A steel ring guards the rotor of a benchtop centrifuge, and four of these parts hold it up from the chassis. Datum: the chassis floor's upper face, on the rotor's axis.

The ring is 216 mm across outside and 2 mm thick. Its lower edge is 71 mm up. At each support it has a 4 mm hole, 84 mm up, for setting the height during assembly. The floor has M4 threads at radius 95, at 25, 155, 205 and 335 degrees from the right-hand side.

The ring also carries the lid's lock, 142 mm in front of the axis. A pull on the lid lifts there with 55 N. The front and rear supports are 80 mm apart, so each front one is drawn up by 55 x 182 / 80 / 2 = 63 N. If the rotor bursts, up to about 600 J goes into the fragments, and the ring must stay on the chassis; that will be tested.

Indoor air. 8,000 a year, four per machine.

An angle of 2 mm mild steel does this: a foot under the ring for the screw, and an upright against the ring's outside. S235 welds readily. Ring and legs are zinc-coated together after welding, so no coating burns at the seams. Laser cutting and one bend need no press tool.

The upright ends 96 mm above the floor and overlaps the ring by 25 mm, which gives length for a weld down each side. At 24 mm wide, its flat face stands only 0.7 mm off the round ring at the edges, and a fillet bridges that. A 4 mm hole matches the ring's, so one pin sets the height.

The foot reaches 8 mm inward past the screw. Its hole is 5 mm, which gives the M4 screw 0.5 mm a side for welding errors. The lid's pull bends the foot at this hole: 63 x 14 = 880 N mm on 19 x 2² / 6 = 12.7 mm³ is about 70 MPa, well under the steel's 235.

The model, in CadQuery:

```python
"""Guard leg."""

import cadquery as cq

FLOOR, SHEET = 12, 2  # sheet is bent at a radius of one thickness
BASE = FLOOR + SHEET
BOWL_FLOOR = 85
GUARD_R = 108
LEG_W = 24
LEG_SCREW_R = 95
JIG_PIN = 4
JIG_PIN_Z = 98

heel = GUARD_R - SHEET
toe = LEG_SCREW_R - 8
top = BOWL_FLOOR + 25 - BASE

leg = (
    cq.Workplane("XZ")
    .moveTo(toe, 0)
    .lineTo(heel, 0)
    .tangentArcPoint((heel + 2 * SHEET, 2 * SHEET), relative=False)
    .lineTo(heel + 2 * SHEET, top)
    .lineTo(GUARD_R, top)
    .lineTo(GUARD_R, 2 * SHEET)
    .tangentArcPoint((heel, SHEET), relative=False)
    .lineTo(toe, SHEET)
    .close()
    .extrude(LEG_W / 2, both=True)
)
leg = leg.faces("<Z").workplane(origin=(LEG_SCREW_R, 0, 0)).hole(5)
leg = leg.faces(">X").workplane(origin=(0, 0, JIG_PIN_Z - BASE)).hole(JIG_PIN)

result = leg
```
